This plain bearing carries the driven end of a scrubbing brush in the side wall of a pool robot, and also locks the brush in place. Taking the wall's outer face as datum, the seat is a 20 mm bore right through the wall, which is 9 mm thick there, with a slot 15 mm wide running downward from it, through which the brush's journal is lifted in; bore and slot narrow inward by 0.55° a side. The journal tapers from 14.0 mm at 11 mm inside, where an 18 mm shoulder covers its first 1.7 mm, to 13.7 mm at 2.5 mm outside, where a gear begins, and ends in a hexagon 10 mm across flats over which the bearing must pass. It sees 77 rpm, some 40 N and gritty water without grease, at 80,000 pieces a year.

Running wet, slow and unlubricated suits acetal, which is injection moulded to size. A load of 40 N on a bore of 14 × 11 mm is under 0.3 MPa.

The bush slides in from outside once the brush is up in its seat. Its 20.08 mm body narrows inward as the 20 mm bore does, so it presses over its full 9 mm, and it ends 0.3 mm short of the journal's shoulder. A flange 27 mm across and 2 mm thick stops it, half a millimetre clear of the gear.

The bore tapers the same way as the journal, from 14.3 mm inside to 14.1 mm at the flange. The play therefore stays near 0.3 mm along the whole length, which lets fine grit wash through, and the mould's core still draws.

Two blades below the body, 2.4 mm thick, bear on the sides of the slot. They stop the bush from turning. Two blades rather than one block keep the walls even, so the bore stays round as it cools.

The part in build123d (millimetres):

```python
"""Brush bush."""

import math
from functools import cache
from build123d import *

CUT = Mode.SUBTRACT
SIDES = (1, -1)  # left, right
DRAFT, FINE = 1.0, 0.55  # the fine draft is for seats, bores and deep ribs
FRONT_JOURNAL = 14
BUSH_WALL, BUSH_LENGTH, KEYHOLE_PLAY = 3, 9, 0.6


def slope(degrees):
    return math.tan(math.radians(degrees))


def peg(d, z0, z1, at=(0, 0), draft=DRAFT):
    """A round boss or hole, d across at z0, that narrows toward z1."""
    length, plane = abs(z1 - z0), Plane((*at, z0), x_dir=(1, 0, 0), z_dir=(0, 0, z1 - z0))
    return Solid.make_cone(d / 2, d / 2 - length * slope(draft), length, plane) if draft else Solid.make_cylinder(d / 2, length, plane)


def rod(d, z0, z1, at=(0, 0)):
    return peg(d, z0, z1, at, 0)


def drafted(face, z0, z1, draft=DRAFT):
    """A plan outline, true at z0, drawn toward z1 with draft."""
    face = face if face.normal_at().Z > 0 else -face
    up = (0, 0, abs(z1 - z0))
    solid = Solid.extrude_taper(face, up, draft) if draft else Solid.extrude(face, up)
    return Pos(0, 0, z0) * (solid if z1 > z0 else solid.mirror(Plane.XY))


def plan(points, r=0):
    face = Face(Wire.make_polygon(points))
    return face.fillet_2d(r, face.vertices()) if r else face


def rounded(w, l, r=0, at=(0, 0)):
    return plan([(at[0] + i * w / 2, at[1] + j * l / 2) for i, j in ((-1, -1), (1, -1), (1, 1), (-1, 1))], r)


def block(w, l, z0, z1, at=(0, 0), r=0, draft=DRAFT):
    """A pad or pocket, w x l at z0, that narrows toward z1."""
    return drafted(rounded(w, l, r, at), z0, z1, draft)


def lead_in(d, z, way, at=(0, 0), size=0.5):
    """The chamfer at the mouth of a hole that runs up (1) or down (-1) from z."""
    return peg(d + 2 * size, z, z + way * size * 1.2, at, 45)


def brush_bush(journal):
    """Two blades fit between the sides of the wall's slot. z = 0 is the wall's outer face, z points outward, and -y is down."""
    d, key = journal + 2 * BUSH_WALL, (journal + KEYHOLE_PLAY) / 2 - 1.05
    with BuildPart() as bush:
        add([rod(d + 7, 0, 2), peg(d + 0.08, 0, -BUSH_LENGTH, draft=FINE), *[block(2.4, 7, 0, -BUSH_LENGTH, (s * key, -0.25 * journal - 5.1), draft=FINE) for s in SIDES]])
        add([peg(journal + 0.3, -BUSH_LENGTH, 2, draft=FINE), lead_in(journal + 0.3, -BUSH_LENGTH, 1)], mode=CUT)
    return bush.part


@cache
def make_brush_bush():
    return brush_bush(FRONT_JOURNAL)


result = make_brush_bush()
```
